Design the joint between the lower and upper sections of a benchtop electrode arm. Each section is a pair of parallel links.

Take the lower front pivot as datum. The lower section's second pivot is 24 mm from it, backwards and 30° upwards. The upper section's two pivots stand 20 mm apart, one above the other; place them close above the datum.

All links are 23 mm wide, with 7 mm eyes, and extend 3.5 mm beyond their pivot lines on the outside of each pair. Three turn on 3 × 30 mm pins. The topmost turns on an M3 × 40 bolt that squeezes it with 250 N through a 0.5 mm friction washer on each side.

The lower links hang down, lean from 33° back to 30° forward, and close to 11 mm apart when leaning back. The upper links reach forward and swing 57° up and down. Hand, weight and extra probes together put 7.1 N on the electrode, 286 mm ahead. Expect water splashes and 8,000 pieces a year.

Four links have to swing in one joint without one pair touching the other, and one of them is clamped. Two cheeks with a bridge between them do this as one ABS injection moulding; side cores form the cheeks' outsides.

The upper pair starts 4.5 mm forward of the datum and 8 mm above it. With both sections pointing about 57° down and forward, the neighbouring links then run 8.1 mm apart. They take up 3.5 + 3.5 mm, so 1.1 mm stays free.

The bridge is a 2.5 mm roof between the rear and top pivots, the side that no link sweeps. The cheeks are 30 mm over their outsides, to suit the pins, and 24 mm apart at the clamp: the link plus two washers. From there the gap widens downwards by 0.5° a side for the mould's core.

The load gives 7.1 × 286 = 2,030 N mm. Links 11 mm apart take it as 185 N each. On two cheeks at least 2.75 mm thick, a 3 mm pin presses with 185 / (2 × 2.75 × 3) = 11.2 MPa, which ABS carries.

The part in build123d (millimetres):

```python
"""Elbow."""

from math import radians, tan
from build123d import *

FINE_DRAFT = 0.5
LINK_W = 23
PIN_HOLE = 2.96
BOLT_HOLE = 3.2
EAR_R = 5.5
WASHER_T = 0.5
LOWER_PITCH, UPPER_PITCH, STAGGER_ANGLE = 24, 20, 30
BRACKET_W, GAP = 30, LINK_W + 2 * WASHER_T
ELBOW_STEP, WEB = Vector(4.5, 8), 2.5
STAGGER = Vector(-LOWER_PITCH, 0).rotate(Axis.Z, -STAGGER_ANGLE)
ELBOW_PIVOTS = [Vector(0, 0), ELBOW_STEP, ELBOW_STEP + (0, UPPER_PITCH), STAGGER]


def side(point):
    """A point of the arm's side view, as a place."""
    return Pos(point.X, 0, point.Y)


def jaw(point, opens):
    """The room between two cheeks: GAP wide at this point of the side view, with draft toward `opens`."""
    reach, flare = 60, 60 * tan(radians(FINE_DRAFT))
    with BuildPart() as room:
        with BuildSketch(Plane((point.X, 0, point.Y), x_dir=(0, 1, 0), z_dir=Vector(0, 1, 0).cross(Vector(opens)))):
            Polygon((flare - GAP / 2, -reach), (GAP / 2 - flare, -reach), (GAP / 2 + flare, reach), (-GAP / 2 - flare, reach), align=None)
        extrude(amount=reach, both=True)
    return room.part


ELBOW_JAW = (ELBOW_PIVOTS[2], (0, 0, -1))


def bracket(cheek, web, width, room, pins, bolts=()):
    """Two cheeks joined by a web, with tight holes for pins and clear ones for bolts."""
    with BuildPart() as part:
        extrude(Plane.XZ * cheek, width / 2, both=True)
        add(jaw(*room), mode=Mode.SUBTRACT)
        extrude(Plane.XZ * web, width / 2, both=True)
        for places, d in ((pins, PIN_HOLE), (bolts, BOLT_HOLE)):
            for place in places:
                with Locations(side(place)):
                    Cylinder(d / 2, width, rotation=(90, 0, 0), mode=Mode.SUBTRACT)
    return part.part


low, under, top, rear = ELBOW_PIVOTS
with BuildSketch() as cheek:
    Polygon(*ELBOW_PIVOTS, align=None)
    offset(amount=EAR_R)
with BuildSketch() as web:
    along = (top - rear).normalized()
    out = along.rotate(Axis.Z, 90)
    a, b = rear + along * 4, top - along * 4
    Polygon(a + out * (EAR_R - WEB), b + out * (EAR_R - WEB), b + out * EAR_R + along * 1.7, a + out * EAR_R + along * 1.2, align=None)
with BuildPart() as elbow:
    add(bracket(cheek.sketch, web.sketch, BRACKET_W, ELBOW_JAW, [low, under, rear], [top]))

result = elbow.part
```
